An undriven front wheel of a 1 kg robot car turns with a 5.95 mm steel axle, and the axle needs a bearing in the car's side wall. The wall is 1 mm steel with a 10.3 mm hole.

Measured from the wall's outer face, the wheel's 13 mm boss begins 2.0 mm outside, and the axle's 9.5 mm head begins 14.3 mm inside. The bearing has to fit between these two and stay clear of both. The wheel's middle plane is 19.5 mm outside. It carries 2.7 N, and in a turn on carpet it also takes about 2.7 N sideways at the floor, 35 mm below the axle. Speed is about 83 rpm, on dry indoor floors, and nobody will oil it. We need 20 a year.

A 1 mm wall is too thin to guide an axle, so the bearing must bring its own length. I turn it from 12 mm hexagon brass C360, which runs on steel without oil at this load, and nickel plate it with the bore plugged, so that the axle still runs on bare brass.

The shank reaches 14 mm inward and the head 1.6 mm outward. That gives 15.6 mm of guidance, with 0.3 mm left to the axle's head and 0.4 mm to the wheel's boss. About the inner end, the worst moment is 2.7 x 35 + 2.7 x 33.5 = 185 N mm, so the bore's outer end carries 185 / 15.6 = 12 N. The bore is 6 mm, 0.05 mm over the axle.

The shank is threaded M10 x 1 for a locknut inside the wall. Under the head, a plain 10 mm pilot centres it in the hole. The pilot is 0.9 mm long, shorter than the wall is thick, so the nut clamps the sheet. A relief 1.5 mm wide and 8.6 mm in diameter lets the thread run out.

The part in CadQuery (millimetres):

```python
"""Axle bush."""

import math

import cadquery as cq

BORE_D = 6  # for the 5.95 mm axle
LEAD_IN = 0.4
BUSH_D = 10
BUSH_L = 14
BUSH_AF = 12
BUSH_HEAD = 1.6
BUSH_PILOT, BUSH_RELIEF_W, BUSH_RELIEF_D = 0.9, 1.5, 8.6

relief = (
    cq.Workplane("XY")
    .workplane(offset=-BUSH_PILOT)
    .circle(BUSH_D)
    .circle(BUSH_RELIEF_D / 2)
    .extrude(-BUSH_RELIEF_W)
)
head = cq.Workplane("XY").polygon(6, BUSH_AF / math.cos(math.pi / 6)).extrude(BUSH_HEAD)

result = (
    cq.Workplane("XY")
    .circle(BUSH_D / 2)
    .extrude(-BUSH_L)
    .faces("<Z")
    .edges()
    .chamfer((BUSH_D - BUSH_RELIEF_D) / 2)
    .cut(relief)
    .union(head)
    .faces("<Z")
    .workplane(origin=(0, 0, -BUSH_L))
    .cskHole(BORE_D, BORE_D + 2 * LEAD_IN, 90)
)
```
